A linear stepper in a pipetting head pushes along its axis with up to 130 N, and a bracket must hold it on the aluminium frame and lead away its heat, 7.5 W while it runs. The motor is 28 mm square; its face has a centring boss 22 mm across and 2 mm high, a 15 mm sleeve that runs on through the bracket, and four M2.5 threads, 4.5 mm deep, on a 23 mm square, and the thrust pulls this face away from the bracket. The flat floor of the frame's bay lies 14.2 mm below the motor's axis, is 2.6 mm thick and can be reached from behind; the bay is 29 mm wide, with 15 mm free in front of the motor's face and 28.5 mm of height above the floor, the room is at 15 to 35 °C, and 1,500 brackets are needed a year.

Thrust and heat take the same path, from the motor's face down to the bay floor, so I make the bracket a solid block of 6061-T6, 28 x 28 x 12.5 mm. At the narrowest 140 mm², 7.5 W over 14.2 mm costs less than 5 K. At 1,500 a year it is milled from bar, and one set-up cuts the motor's face and seat square.

The seat is 22.05 mm across and 2.5 mm deep, so the boss centres the motor but never bottoms. A 15.5 mm hole clears the sleeve. With 12.5 mm of thickness, 16 mm screws enter the motor by 3.5 mm of its 4.5.

The foot lies 14.2 mm below the axis, so the 28 mm motor hangs 0.2 mm clear. Two M2.5 threads in the foot take screws from behind. The thrust's 130 x 14.2 = 1,850 N mm, over a 6.25 mm lever, puts about 150 N or 44 MPa on each.

The model, in FreeCAD:

```python
"""Motor block.

The origin is on the motor's axis. Z runs toward the motor, whose face is at Z = 12.5, and Y points up from the bay floor.
MOTOR_X and BAY_Z are named after the pipetting head's axes: here BAY_Z is a level in Y.
"""

import FreeCAD as App
import Part
from FreeCAD import Vector

M25 = 2.5
M25_CLEAR = 2.8
MOTOR_X = 208
MOTOR_S = 28
MOTOR_P = 23
MOTOR_SCREWS = [(a * MOTOR_P / 2, b * MOTOR_P / 2) for b in (1, -1) for a in (1, -1)]
MOTOR_BLOCK_T, SLEEVE_HOLE, PILOT_HOLE, PILOT_DEEP = 12.5, 15.5, 22.05, 2.5
FOOT_SCREWS, FOOT_THREAD = [(MOTOR_X - MOTOR_BLOCK_T / 2, s * 7) for s in (1, -1)], 6.5
BAY_Z = -14.2


def holes(places, d, z0, z1):
    return [Part.makeCylinder(d / 2, z1 - z0, Vector(x, y, z0)) for x, y in places]


block = Part.makeBox(MOTOR_S, MOTOR_S, MOTOR_BLOCK_T, Vector(-MOTOR_S / 2, BAY_Z, 0))
cuts = holes([(0, 0)], SLEEVE_HOLE, 0, MOTOR_BLOCK_T)
cuts += holes([(0, 0)], PILOT_HOLE, MOTOR_BLOCK_T - PILOT_DEEP, MOTOR_BLOCK_T)
cuts += holes(MOTOR_SCREWS, M25_CLEAR, 0, MOTOR_BLOCK_T)
for _, y in FOOT_SCREWS:
    cuts.append(Part.makeCylinder(M25 / 2, FOOT_THREAD, Vector(y, BAY_Z, MOTOR_BLOCK_T / 2), Vector(0, 1, 0)))

for c in cuts:
    block = block.cut(c)

result = block.removeSplitter()
Part.show(result)
```
